- Separates the turning grip of a winch handle from the palm knob above it, and shows as a red line that cannot wear off.
- It lies loose on the grip's flat top, 30 mm across; that face is the datum.
- A fixed 14.03 mm shaft passes through it.
- Twelve 4.76 mm balls roll on its upper side, on an 18.8 mm pitch circle with centres 4.9 mm above the datum.
- The knob's neck, 29 mm across, turns from 3.6 mm above the datum upward.
- Thrust: 250 N from the palm, through the balls.
- Open to sun, salt spray and hands; 8,000 a year.

It is a bearing track and a coloured ring in one, so I mould it in red acetal: slippery, untroubled by water and coloured right through. A UV-stabilised grade suits the sun.

The ring is 29.6 mm across, just inside the grip's edge, and 3 mm thick, which leaves 0.6 mm below the knob. Its 14.3 mm bore turns freely on the shaft.

The thrust is about 21 N a ball. On a flat face each ball would press on a point, so the track is dished 0.5 mm deep with a 2.5 mm radius, close to the ball's 2.38 mm. That also keeps the row in place during assembly. The upper outside edge is rounded by 0.6 mm. The mould parts and is gated at the underside, away from the track.

CAD program (OpenSCAD, mm):

```openscad
// Red washer.

$fn = 96;

run_play = 0.3;
ring_d = 29.6;
ring_t = 3;
ring_r = 0.6;
foot_d = 14;
track_r = 9.4;
track_depth = 0.5;
race_r = 2.5;

// half section of the ring, its upper outer edge rounded
module ring() {
    bore_r = (foot_d + run_play) / 2;
    width = ring_d / 2 - bore_r;

    hull() {
        translate([bore_r, 0]) {
            square([width, ring_t - ring_r]);
            square([width - ring_r, ring_t]);
        }
        translate([ring_d / 2 - ring_r, ring_t - ring_r])
            circle(r = ring_r);
    }
}

// the dished track of the knob's lower ball row
module track() {
    translate([track_r, ring_t + race_r - track_depth])
        circle(r = race_r);
}

rotate_extrude()
    difference() {
        ring();
        track();
    }
```
